The shaft of a 1.3 kW servo motor carries everything that turns. Stations are in mm behind the mounting flange's face; negative ones are outside.

- Output: 22 h6, 40 long, tip at -58
- Optional seal: 28 bore, -6 to 1
- Front bearing: 30 bore, 3.5 to 19.5, free to slide in its housing
- Rotor core: 36 bore, pressed on from the rear, 21.5 to 76.5
- Brake hub: 25 bore, 81 to 103, key 8 × 7 × 18, held by a circlip
- Rear bearing: 20 bore, 145 to 159, already in the housing when the shaft is pushed in; it takes axial load both ways
- Encoder hub: 10 bore, clamped on the end face at 167.5 by a central M4 screw and turned by a 2 mm pin at radius 7

At the tip act 686 N radially and 343 N axially. Peak torque is 23.3 N m, top speed 3000 rpm. We need 30,000 a year.

One collar, 39 mm across and 2 mm wide, stands between front bearing and rotor core and stops both. From there the diameters fall toward each end, so every part slides on from its own side.

C45 is ample. At the 22 mm shoulder, 40 mm from the tip, bending is 686 × 40 × 32 / (π × 22³) = 26 MPa, with 11 MPa of shear at peak torque. A 1 mm fillet eases that corner.

The shaft is turned from bar, and its seats are ground between centres so that they run true. The rear centre is a 60° mouth round the M4 thread.

The core seat is 36.05 for a firm press; the bearing seats are 0.01 over size. Behind the rear journal a guide of 19.9 enters the bearing first and lines the shaft up before the press begins. Circlip grooves lie behind brake hub and rear bearing. The keyseat is 4 deep, and the drive pin has a blind hole in the last shoulder.

CAD program (CadQuery, mm):

```python
"""Shaft."""

from math import radians, tan
import cadquery as cq

LEAD_IN = 0.5
DRILL_POINT = 140
PITCH = {3: 0.5, 4: 0.7, 6: 1}  # ISO 261 coarse threads
M4_THREAD = 9.2
FRONT_BEARING = (30, 62, 16)
FRONT_BEARING_AT = 3.5
REAR_BEARING, REAR_BEARING_AT = (20, 47, 14), 145
CORE_AT, SHEET_T, SHEETS = 24, 0.5, 100
CORE_L = SHEET_T * SHEETS
ROTOR_BORE = 36
BALANCE_T = 2.5
HUB_AT = 81
HUB_L = 22
HUB_BORE = 25
KEY_H = 7
KEY_L = 18
KEYSEAT_DEPTH = 4
KEYSEAT_W = 7.97
TAIL_AT, TAIL_END, TAIL_SEAT_D, TAIL_PLAY = 162, 167.5, 10, 0.01
DRIVE_PIN_D = 2
DRIVE_PIN_R = 7
DRIVE_PIN_HOLE = 4.6
SHAFT_OUT, END_D, END_L, SEAL_RUN_D, END_FILLET = 58, 21.99, 40, 28, 1
CENTRE_D, CENTRE_MOUTH, CENTRE_DEPTH = 2, 4.25, 5  # DIN 332 A
COLLAR_D, WAIST_SHAFT_D, GUIDE_D, PRESS, CORE_PRESS = 39, 30, 19.9, 0.02, 0.05  # the guide slides into the rear bearing ahead of the journal
CLIP_GROOVE_W = 1.3
CLIP_GROOVE = {20: 19, 25: 23.9}
COLLAR_AT = FRONT_BEARING_AT + FRONT_BEARING[2]
STACK_AT, STACK_END = CORE_AT - BALANCE_T, CORE_AT + CORE_L + BALANCE_T + 1.5
HUB_CLIP_AT, REAR_CLIP_AT = HUB_AT + HUB_L, REAR_BEARING_AT + REAR_BEARING[2]


def slope(angle):
    return tan(radians(angle))


def level(height):
    """A horizontal plane over the axis; its x is the piece's z, its y the piece's x."""
    return cq.Workplane("ZX").workplane(offset=height)


def turned(points):
    """A profile of (radius, z) points, revolved about the axis."""
    return cq.Workplane("XZ").polyline(points).close().revolve(360, (0, 0), (0, 1))


def drilled(d, depth):
    """A blind hole from z = 0 down, with the drill's point."""
    return turned([(0, 1), (d / 2, 1), (d / 2, -depth), (0, -depth - d / 2 / slope(DRILL_POINT / 2))])


def tap_drill(d, depth):
    """Diameter and full depth of the drill under a blind thread."""
    return d - PITCH[d], depth + 1.6 * PITCH[d]


def tapped(d, depth):
    """A blind thread from z = 0 down."""
    thread = cq.Workplane("XY").workplane(offset=-depth).circle(d / 2).extrude(depth + 1)
    return drilled(*tap_drill(d, depth)).union(thread)


def countersink(mouth):
    """A 60 degree cone from z = 0 down."""
    return turned([(0, 0), (mouth / 2, 0), (0, -mouth / 2 / slope(30))])


def step_up(small, large, at):
    """A shoulder that faces the output end, with its chamfer."""
    return [(small / 2, at), (large / 2 - LEAD_IN, at), (large / 2, at + LEAD_IN)]


def step_down(large, small, at):
    return [(large / 2, at - LEAD_IN), (large / 2 - LEAD_IN, at), (small / 2, at)]


FRONT_JOURNAL, CORE_SEAT, HUB_SEAT, REAR_JOURNAL, CODE_SEAT = FRONT_BEARING[0] + PRESS / 2, ROTOR_BORE + CORE_PRESS, HUB_BORE - PRESS, REAR_BEARING[0] + PRESS / 2, TAIL_SEAT_D - TAIL_PLAY
GUIDE_AT = REAR_CLIP_AT + CLIP_GROOVE_W
SHAFT_FRONT = [(END_D / 2 - 1, -SHAFT_OUT), (END_D / 2, 1 - SHAFT_OUT), (END_D / 2, END_L - SHAFT_OUT), (SEAL_RUN_D / 2 - 1, END_L - SHAFT_OUT), (SEAL_RUN_D / 2, END_L - SHAFT_OUT + 2),
               *step_up(SEAL_RUN_D, FRONT_JOURNAL, FRONT_BEARING_AT - LEAD_IN), (FRONT_JOURNAL / 2, COLLAR_AT), (COLLAR_D / 2, COLLAR_AT)]
SHAFT_REAR = [(COLLAR_D / 2, STACK_AT), (CORE_SEAT / 2, STACK_AT), *step_down(CORE_SEAT, WAIST_SHAFT_D, STACK_END), *step_down(WAIST_SHAFT_D, HUB_SEAT, HUB_AT), *step_down(HUB_SEAT, REAR_JOURNAL, REAR_BEARING_AT),
              (REAR_JOURNAL / 2, REAR_CLIP_AT), (GUIDE_D / 2, GUIDE_AT), *step_down(GUIDE_D, CODE_SEAT, TAIL_AT), *step_down(CODE_SEAT, 0, TAIL_END)[:2]]
CLIP_GROOVES = ((HUB_CLIP_AT, HUB_BORE), (REAR_CLIP_AT, REAR_BEARING[0]))
KEY_AT = HUB_AT + HUB_L / 2
TAIL_MOUTH = 5.5  # a 60 degree centre round the M4 thread

shaft = turned([(0, -SHAFT_OUT), *SHAFT_FRONT, *SHAFT_REAR, (0, TAIL_END)])

# the root of the output end's shoulder
reach, root = END_D / 2 + 0.5, END_L - SHAFT_OUT
shaft = shaft.edges(
    cq.selectors.BoxSelector((-reach, -reach, root - 0.1), (reach, reach, root + 0.1), boundingbox=True)
).fillet(END_FILLET)

for at, d in CLIP_GROOVES:
    shaft = shaft.cut(cq.Workplane("XY").workplane(offset=at).circle(d).circle(CLIP_GROOVE[d] / 2).extrude(CLIP_GROOVE_W))

shaft = shaft.cut(level(HUB_BORE / 2 - KEYSEAT_DEPTH).center(KEY_AT, 0).slot2D(KEY_L, KEYSEAT_W).extrude(KEY_H))

for tool in (drilled(CENTRE_D, CENTRE_DEPTH), countersink(CENTRE_MOUTH)):
    shaft = shaft.cut(tool.rotate((0, 0, 0), (1, 0, 0), 180).translate((0, 0, -SHAFT_OUT)))
for tool in (tapped(4, M4_THREAD), countersink(TAIL_MOUTH)):
    shaft = shaft.cut(tool.translate((0, 0, TAIL_END)))

shaft = shaft.cut(drilled(DRIVE_PIN_D - PRESS, DRIVE_PIN_HOLE).translate((0, DRIVE_PIN_R, TAIL_AT)))

result = shaft
```
